Five rollers press a robot's right track belt to the ground. They need a common carrier, fixed to the side frame. Lengths run forward from a datum 36 mm behind the rear roller's axis, and heights from the floor.

- Roller axles: 95 mm long, M6 threads in their ends, at 36, 199.5, 363, 526.5 and 690, height 36. The rollers are 66 mm across.
- Two tie rods of the same length and threads at 102 and 648, height 36.
- Three frame posts stand against the inner side, with M6 bolts at 16, 40, 288, 312, 673 and 697, height 84.
- The belt is 85 mm wide. Its lower run reaches up to 8, so stay above 12.
- A pulley flange comes down to 142 at the rear.
- Worst case: the whole 610 N robot on one roller.
- Abrasive sand; one a year.

An inverted U holds both ends of every axle and closes over the rollers. It is laser-cut from 3 mm 5052-H32, which takes the 3 mm inside bend radius, and folded twice on the brake.

The axles' length sets 95 mm inside, which leaves the belt 5 mm each side. The flanges end 18 mm above the floor, 10 mm over the belt. With 610 N on one roller, each 3 mm flange takes 305 N on a 6 mm screw: 305 / (3 × 6) = 17 MPa.

The top stands at 108 mm and runs only from 62 to 676. The outer post bolts lie beyond it or at its edge, so the inner flange continues to both ends as ears 98 mm high. The outer flange carries only axle screws there, and drops to 58 mm at the rear and 70 mm at the front.

All holes are 6.6 mm. The post holes are in the inner flange only.

CAD program (CadQuery, mm):

```python
"""Right roller channel."""

import cadquery as cq

LEFT, RIGHT = -1, 1
SIDES = (LEFT, RIGHT)
CLEAR = {2: 2.4, 3: 3.4, 4: 4.5, 5: 5.5, 6: 6.6, 8: 9.0}  # ISO 273 medium
BELT_HALF = 4
ROLLER_D = 56
ROLLER_Z = ROLLER_D / 2 + 2 * BELT_HALF
ROLLER_FIRST, ROLLER_LAST, ROLLER_COUNT = 36, 690, 5
ROLLER_Y = [ROLLER_FIRST + k * (ROLLER_LAST - ROLLER_FIRST) / (ROLLER_COUNT - 1) for k in range(ROLLER_COUNT)]
STAY_Y = (102, 648)
CHANNEL_T, CHANNEL_R, CHANNEL_W = 3, 3, 101
CHANNEL_Y, CHANNEL_WEB_Y, CHANNEL_Z = (4, 716), (62, 676), (18, 108)
CHANNEL_NOSE, CHANNEL_TAIL, CHANNEL_EAR = 70, 58, 98  # heights of the flanges' ends
IDLER_AT = (685, 286)
POST_BOLT_Z = 84
POST_BOLT_Y = 12
REAR_POST_Y, MID_POST_Y = 28, 300


def rounded_block(width, top, radius):
    """A block as long as the channel, its two upper long edges rounded."""
    (tail, nose), bottom = CHANNEL_Y, CHANNEL_Z[0]
    return (
        cq.Workplane("XY", origin=(0, tail, bottom))
        .box(width, nose - tail, top - bottom, centered=(True, False, False))
        .edges("|Y and >Z")
        .fillet(radius)
    )


def channel_flange(inner):
    """(y, z) corners of a flange of the roller channel, from its bottom edge to the web."""
    (tail, nose), (web_tail, web_nose), (bottom, top) = CHANNEL_Y, CHANNEL_WEB_Y, CHANNEL_Z
    rear, front = (CHANNEL_EAR, CHANNEL_EAR) if inner else (CHANNEL_TAIL, CHANNEL_NOSE)
    return [(web_tail, top), (web_tail, rear), (tail, rear), (tail, bottom), (nose, bottom), (nose, front), (web_nose, front), (web_nose, top)]


def post_foot_holes(y):
    return [(y - POST_BOLT_Y, POST_BOLT_Z), (y + POST_BOLT_Y, POST_BOLT_Z)]


AXLE_HOLES = [(y, ROLLER_Z) for y in (*ROLLER_Y, *STAY_Y)]
FOOT_HOLES = [hole for y in (REAR_POST_Y, MID_POST_Y, IDLER_AT[0]) for hole in post_foot_holes(y)]
side = RIGHT

top = CHANNEL_Z[1]
piece = rounded_block(CHANNEL_W, top, CHANNEL_R + CHANNEL_T).cut(
    rounded_block(CHANNEL_W - 2 * CHANNEL_T, top - CHANNEL_T, CHANNEL_R)
)

# the outlines of the two flanges
left_flange, right_flange = [
    cq.Workplane("YZ").polyline(channel_flange(way != side)).close().extrude(way * CHANNEL_W)
    for way in SIDES
]
piece = piece.intersect(left_flange.union(right_flange))

# axle and stay holes through both flanges
piece = piece.cut(
    cq.Workplane("YZ").pushPoints(AXLE_HOLES).circle(CLEAR[6] / 2).extrude(CHANNEL_W, both=True)
)

# post foot holes through the inner flange only
piece = piece.cut(
    cq.Workplane("YZ", origin=(-side * CHANNEL_W / 2, 0, 0))
    .pushPoints(FOOT_HOLES)
    .circle(CLEAR[6] / 2)
    .extrude(side * CHANNEL_T)
)

result = piece
```
